- The left wall of a free-standing control console, 530 mm deep. It joins floor and roof plates that are 1,784 mm apart.
- Heights are from the floor plate's top. Two shelves are welded to it; the lower one carries a 50 kg controller, half of it on this wall.
- Front: door latches hook behind its edge, up to 20 mm in from the outer face, and a foam seal is stuck to it.
- Back: a removable panel is held by M4 screws, 12 mm in from the outer face, at 52, 472, 892, 1,312 and 1,732 mm.
- Main switch: a 58 mm body at 1,327 mm, 95 mm from the back, with four M4 screws on a 68 mm square.
- Oil mist and dust outside.
- 30 a year.

Front and back both need a narrow face that looks along the console: one for seal and latches, one for the back panel's screws. Folding both long edges of one sheet inward by 20 mm gives these faces and stiffens a wall 1,784 mm tall. The top and bottom edges stay flat for welding to roof and floor.

The sheet is 2 mm DC01, which folds to an inner radius of 2 mm. A laser cuts the outline, the 60 mm hole for the switch and its four 4.5 mm screw holes, so 30 a year need no punch.

The back flange takes five self-clinching M4 nuts, since 2 mm of steel holds too few threads for a panel that is often removed. Their 5.4 mm holes lie 12 mm from the outer face, which leaves 5.3 mm of metal to the flange's free edge. They are drilled after folding.

The model, in FreeCAD:

```python
"""Left side. Its outer face lies on z = 0, with x toward the console's back and y up.

The origin is at mid-depth, 892 mm above the floor plate's top. The console's levels, such as the switch's 1400, count from the ground, 73 mm below that top.
"""

import FreeCAD as App
import Part
from FreeCAD import Vector

CLEARANCE = {3: 3.4, 4: 4.5, 5: 5.5, 6: 6.6, 8: 9, 10: 11, 12: 13.5, 16: 17.5, 20: 22}


def corners(x, y, centre=(0, 0)):
    return [(centre[0] + i * x, centre[1] + j * y) for i, j in ((1, 1), (-1, 1), (-1, -1), (1, -1))]


CONSOLE_TOP = 1860
CONSOLE_DEPTH = 530
PLINTH, CONSOLE_PLATE = (40, 70, 3), 3
CONSOLE_FLOOR = PLINTH[1] + CONSOLE_PLATE
# Folded sheet, by its outer sizes; the inner radius of the bends is one thickness.
SIDE_WIDTH, SIDE_HEIGHT = CONSOLE_DEPTH, CONSOLE_TOP - CONSOLE_PLATE - CONSOLE_FLOOR
SIDE_DEPTH, SIDE_SHEET = 20, 2
SIDE_MID = CONSOLE_FLOOR + SIDE_HEIGHT / 2
BACK_LEVELS, BACK_SCREW_INSET = range(-840, 841, 420), 12
CLINCH_HOLE = 5.4  # for self-clinching nuts M4
SWITCH_AT, SWITCH_BODY, SWITCH_SCREWS = (170, 1400), (58, 70), corners(34, 34)  # the main switch, in the left side


def rounded_block(width, height, bottom, top, radius):
    """A block centred in x and y, with its two long bottom edges rounded."""
    block = Part.makeBox(width, height, top - bottom, Vector(-width / 2, -height / 2, bottom))
    edges = [
        e for e in block.Edges
        if abs(e.CenterOfMass.z - bottom) < 1e-6 and abs(abs(e.CenterOfMass.x) - width / 2) < 1e-6
    ]
    return block.makeFillet(radius, edges)


def fold(width, height, depth, sheet):
    """The pan's web lies on z = 0 and its flanges stand up."""
    outer = rounded_block(width, height, 0, depth, 2 * sheet)
    inner = rounded_block(width - 2 * sheet, height, sheet, depth, sheet)
    return outer.cut(inner)


def pierce(points, d, sheet):
    return [Part.makeCylinder(d / 2, sheet, Vector(x, y, 0)) for x, y in points]


side = fold(SIDE_WIDTH, SIDE_HEIGHT, SIDE_DEPTH, SIDE_SHEET)
switch = (SWITCH_AT[0], SWITCH_AT[1] - SIDE_MID)
holes = pierce([switch], SWITCH_BODY[0] + 2, SIDE_SHEET)
holes += pierce([(switch[0] + x, switch[1] + y) for x, y in SWITCH_SCREWS], CLEARANCE[4], SIDE_SHEET)
holes += [
    Part.makeCylinder(CLINCH_HOLE / 2, SIDE_SHEET, Vector(SIDE_WIDTH / 2, y, BACK_SCREW_INSET), Vector(-1, 0, 0))
    for y in BACK_LEVELS
]

result = side.cut(holes).removeSplitter()
Part.show(result)
```
